- Gives a levelling foot its thread at the ends of a welded tube frame.
- Welded under a 150 mm square tube with 12 mm corner radii. The tube's underside is 150 mm above the slab, and has a 25 mm hole on the stud's axis.
- The foot's stud is M24. Its tip reaches 170 mm above the slab, and a lock nut 21.5 mm high tightens from below.
- Load: ten feet share 52 kN; allow 10 kN on one for an uneven slab.
- Painted with the frame.
- Needed: 48 a year.

A tube wall can't hold an M24 thread, so this piece does. It is a 140 mm square of S235, 20 mm thick, laser-cut, tumbled and tapped through its middle.

The thickness is set by the thread. At 10 kN, about π × 24 × 20 × 0.5 = 750 mm² of thread in shear carries 13 MPa, and there is enough length for the stud to stand firm once the lock nut is tight.

At 140 mm the pad stays 5 mm inside the tube's width on each side. The tube's underside is flat over only 150 − 2 × 12 = 126 mm, though, so the pad's two edges along the tube stand 7 mm out over the rounded corners, with a gap of 12 − √(12² − 7²) = 2.3 mm, which the weld there has to fill. Of the two edges across the tube, the inner one lies on the flat and takes a plain fillet weld. The outer one lies 1 mm past the tube's end, on its 6 mm end cap, and the 5 mm left to the cap's face has room for a 4 mm fillet. Seams under the pad are ground flush first, so that it lies flat. The foot's load presses the pad against the tube, so the welds only keep it in place. The pad's corners have a 5 mm radius. There are no other holes, as the weld holds it.

The part in CadQuery (millimetres):

```python
"""Foot pad. Its underside is at z = 0, which is 130 mm above the slab."""

import cadquery as cq

POST_PLATE_T = 20
FOOT_PAD, STUD = 140, 24


def square_plate(size, r, t, stud):
    plate = cq.Workplane("XY").rect(size, size).extrude(t).edges("|Z").fillet(r)
    if stud:
        plate = plate.cut(cq.Workplane("XY").circle(STUD / 2).extrude(t))
    return plate


def make_foot_pad():
    return square_plate(FOOT_PAD, 5, POST_PLATE_T, True)


result = make_foot_pad()
```
